Inside the thin, hardened piston of our engine we need a piece that takes the connecting rod's wrist pin, so that the piston's wall needs no cross hole.

The piston is a cup with a 10 mm bore that ends in a step; behind the step is a closed 8 mm hollow. Measured from that step toward the open end, the wrist pin's axis lies at 10 mm and the piston's rim at 12 mm. The pin is a 2 mm dowel, 8 mm long. The rod's eye is 4.1 mm across, 1.21 thick and reamed 2.03 mm, and the rod swings 11.5° each way.

It sees 3.4 N, reversing at 1,000 rpm, and up to 80 °C. The piston's running fit is only 0.03 mm, so nothing may push its wall out of round. Keep it light, as it moves with the piston. 3,000 a year.

Since the wall must stay round, I bond this piece in at its inner end only. It is aluminium 6061 for low moving mass, turned, vented and slotted.

A land 9.85 mm across and 4.5 long sits against the step, with 0.15 mm on the diameter for epoxy. The bond sees 3.4 N on 139 mm², about 0.02 MPa. The rest is 8 mm across and stands 1 mm clear of the wall. A 1.5 mm vent through the middle lets air out of the closed hollow as the yoke is pushed home.

The slot is 1.6 mm wide and 6 deep, with the pin 3 mm from its open end, so the eye clears the floor by 0.95 mm. The pin slides through a 2.03 mm hole in one cheek and is pressed into 1.99 mm in the other, so pressing never squeezes the fork together.

The model, in CadQuery:

```python
"""Piston yoke. The fork's open end is at z = 0, and the land meets the piston's step at z = 13. Only the land at its inner end is glued: the fork stands clear of the piston's wall, and the vent lets the air out."""

import cadquery as cq

EDGE = 0.3  # broken edge of turned pieces
RUN_FIT = 0.03
PRESS_FIT = 0.01
GLUE_FIT = 0.15
FORK_W, FORK_PIN, FORK_DEPTH, WRIST_D = 1.6, 3, 6, 2  # slot for a rod's eye on an ISO 2338 dowel
BORE = 12
PISTON_BORE = 10
YOKE_L, YOKE_D, YOKE_LAND, VENT_D = 13, 8, 4.5, 1.5


def fork_cut():
    """The slot for a rod's eye, open at z = 0. The wrist pin slides through the near cheek and is pressed only into the far one, which lies on the anvil."""
    slot = cq.Workplane("XY").box(BORE, FORK_W, FORK_DEPTH, centered=(True, True, False))
    pin = cq.Workplane("XZ", origin=(0, 0, FORK_PIN))
    near = pin.circle((WRIST_D + RUN_FIT) / 2).extrude(BORE / 2)
    far = pin.circle((WRIST_D - PRESS_FIT) / 2).extrude(-BORE / 2)
    return slot.union(near).union(far)


fork = fork_cut()
yoke = (
    cq.Workplane("XY")
    .circle(YOKE_D / 2)
    .extrude(YOKE_L)
    .faces(">Z")
    .workplane()
    .circle((PISTON_BORE - GLUE_FIT) / 2)
    .extrude(-YOKE_LAND)
    .faces(">Z")
    .edges()
    .chamfer(EDGE)
    .faces(">Z")
    .workplane()
    .hole(VENT_D)
    .cut(fork)
)

result = yoke
```
